- Holds 10 litres of pesticide under a spraying drone. 120 a year.
- Datum: ground under the skids, centre of the aircraft; x right as seen from the front, y rearward, z up.
- Carried by four sloping tabs at y = ±33, 12.7 mm wide. Their tips lie at x = ±98, z = 346.5, and their tops rise outward at 6°.
- Held down by two bars at y = ±33, undersides at z = 362.
- Filler neck: 69.4 mm spigot and 78 mm flange, facing up at (0, -262, 322).
- Sump neck: 43.4 mm spigot and 56 mm flange, facing down at (0, 22, 164).
- Room: a cross tube below has its top at z = 155.5; side rails, 19 mm thick, run at x = ±150, z = 350.5.
- Landing at 3 g when full. Sunlight, chemicals. No leaks.

A closed, chemical-proof vessel at 120 a year suits rotational moulding in HDPE. The powder must hold a UV stabiliser, since plain HDPE turns brittle in sunlight. A blow mould would cost too much for that number.

The body is 300 mm wide, 305 mm long and 198 mm deep, with 2.5 mm walls. It narrows downward to the sump, so the last liquid collects there. A spout carries the filler forward. By estimate about 11 litres fit below the neck, to be measured on the first moulding.

Nothing pierces the wall to hang it. Four pockets in the sides sit on the tabs, and the flat top meets the bars. The pockets' roofs follow the tabs' 6° slope, which is also the draft that lets the mould halves leave sideways. Full and at 3 g, the tabs carry on average about 82 N each on 12.7 × 17 mm, or 0.4 MPa; the spout's weight loads the front pair more.

The body's edges are rounded to 12 mm so that the powder covers them. The 70 and 44 mm openings are cut afterwards. A step lies under the spout.

CAD program (CadQuery, mm):

```python
"""Tank."""

import math
import cadquery as cq

SIDES = (1, -1)
SKID_X = 272
SKID_Z = 16
SPLAY = 20
HALF_H = 11.5
HALF_GAP = 0.4
HALF_BOLT = 14
HALF_END = 4
TANK_WALL, TANK_ROUND, TANK_TOP, TANK_BOTTOM = 2.5, 12, 362, 164
TANK_FRONT = [(106, 350), (138, 240), (62, 185), (30, 176)]  # half of the outline seen from the filler, before rounding
TANK_SIDE = [(-138, 350), (-143, 240), (-141, 193), (-112, 182), (-8, 176), (52, 176), (138, 234), (138, 350)]
SPOUT_Y, SPOUT_TOP, SPOUT_BACK = -262, 322, -110
SPOUT_ROWS = [(219, 52, -170, 14), (300, 44, SPOUT_Y - 44, 43), (SPOUT_TOP, 44, SPOUT_Y - 44, 43)]  # z, half width, front, corner radius
FILL_HOLE, SUMP_Y, SUMP_HOLE = 70, 22, 44
KEEL, KEEL_AT, KEEL_ROUND = (122, 80, 40), (0, -112, 172), 8  # the step under the spout
BEARER_Y = 33
BEARER_Z = TANK_TOP
TANK_RAIL_Z = BEARER_Z - HALF_H
TANK_RAIL_X = SKID_X - (TANK_RAIL_Z - SKID_Z) * math.tan(math.radians(SPLAY))
POCKET_X, POCKET_W, POCKET_FLOOR, POCKET_DRAFT, POCKET_ROUND = 94, 20, 326, 6, 3


def ledge(x):
    """The height of a tab's top, and of its pocket's roof, so far from the middle."""
    return TANK_RAIL_Z - HALF_GAP - (TANK_RAIL_X - HALF_BOLT - HALF_END - x) * math.tan(math.radians(POCKET_DRAFT))


def tank_pocket(inset):
    """It opens toward +x with draft all round, and its floor runs out at 45 degrees."""
    draft = math.radians(POCKET_DRAFT)
    wall = inset / math.cos(draft)
    sections = []
    for x in (POCKET_X - inset, TANK_RAIL_X):
        roof, floor = ledge(x) + wall, POCKET_FLOOR - (x - POCKET_X) - inset * math.sqrt(2)
        width = POCKET_W + 2 * (x - POCKET_X) * math.tan(draft) + 2 * wall
        sections.append(cq.Sketch().rect(width, roof - floor).moved(cq.Location((0, (roof + floor) / 2, x))))
    pocket = cq.Workplane("YZ").placeSketch(*sections).loft(ruled=True)
    return pocket.edges("not >X").fillet(POCKET_ROUND + inset)


def on_front_wall(edge):
    box = edge.BoundingBox()
    return (
        -157 < box.ymin
        and box.ymax < -146
        and max(-box.xmin, box.xmax) < SPOUT_ROWS[0][1] + 1
        and box.zmax < SPOUT_TOP + 1
    )


def on_pocket_mouth(edge):
    """The pockets' outlines in the sloping side walls."""
    box = edge.BoundingBox()
    return max(box.xmin, -box.xmax) > 110 and max(-box.ymin, box.ymax) < 60 and box.zmin > 270


def tank_body(inset=0):
    """The tank's skin, or with inset the room inside it."""
    (z0, _, y0, _), (z1, _, y1, _) = SPOUT_ROWS[:2]
    slope = (y0 - y1) / (z1 - z0)
    knee = inset * (math.hypot(1, slope) - 1) / slope  # where the spout's slope meets its upright wall, inside
    moves = [(inset, inset * (math.hypot(1, slope) - slope)), (knee, inset), (-inset, inset)]
    rows = []
    for (z, half, front, corner), (dz, dy) in zip(SPOUT_ROWS, moves):
        depth = SPOUT_BACK - front - dy
        row = cq.Sketch().rect(2 * (half - inset), depth).vertices("<Y").fillet(corner - inset)
        rows.append(row.moved(cq.Location((0, SPOUT_BACK - depth / 2, z + dz))))
    spout = cq.Workplane("XY").placeSketch(*rows).loft(ruled=True)
    spout = spout.faces(">Z").edges("not >Y").fillet(TANK_WALL + 1 - inset)

    keel = (
        cq.Workplane("XY")
        .box(*[v - 2 * inset for v in KEEL])
        .edges()
        .fillet(KEEL_ROUND - inset)
        .translate((KEEL_AT[0], KEEL_AT[1], KEEL_AT[2] + KEEL[2] / 2))
    )

    side = cq.Workplane("YZ").polyline(TANK_SIDE).close().extrude(200, both=True)
    core = (
        cq.Workplane("XZ")
        .polyline(TANK_FRONT[::-1] + [(-x, z) for x, z in TANK_FRONT])
        .close()
        .extrude(200, both=True)
        .intersect(side)
    )
    # the outer shell of the hollow, filled, is the core grown with round edges
    hollow = core.solids().val().shell([], TANK_ROUND - inset)
    skin = max(hollow.Shells(), key=lambda shell: shell.Area())
    body = cq.Workplane(obj=cq.Solid.makeSolid(skin)).union(spout)
    body = body.edges().filter(on_front_wall).fillet(2 + inset)
    body = body.union(keel)

    pocket = tank_pocket(inset)
    for turn in (0, 180):
        for side_way in SIDES:
            body = body.cut(pocket.translate((0, side_way * BEARER_Y, 0)).rotate((0, 0, 0), (0, 0, 1), turn))
    return body.edges().filter(on_pocket_mouth).fillet(POCKET_ROUND - inset)


fill_hole = cq.Workplane("XY", origin=(0, SPOUT_Y, SPOUT_TOP)).circle(FILL_HOLE / 2).extrude(-(TANK_WALL + 1))
sump_hole = cq.Workplane("XY", origin=(0, SUMP_Y, TANK_BOTTOM)).circle(SUMP_HOLE / 2).extrude(TANK_WALL + 1)

tank = tank_body().cut(tank_body(TANK_WALL)).cut(fill_hole).cut(sump_hole)

result = tank
```
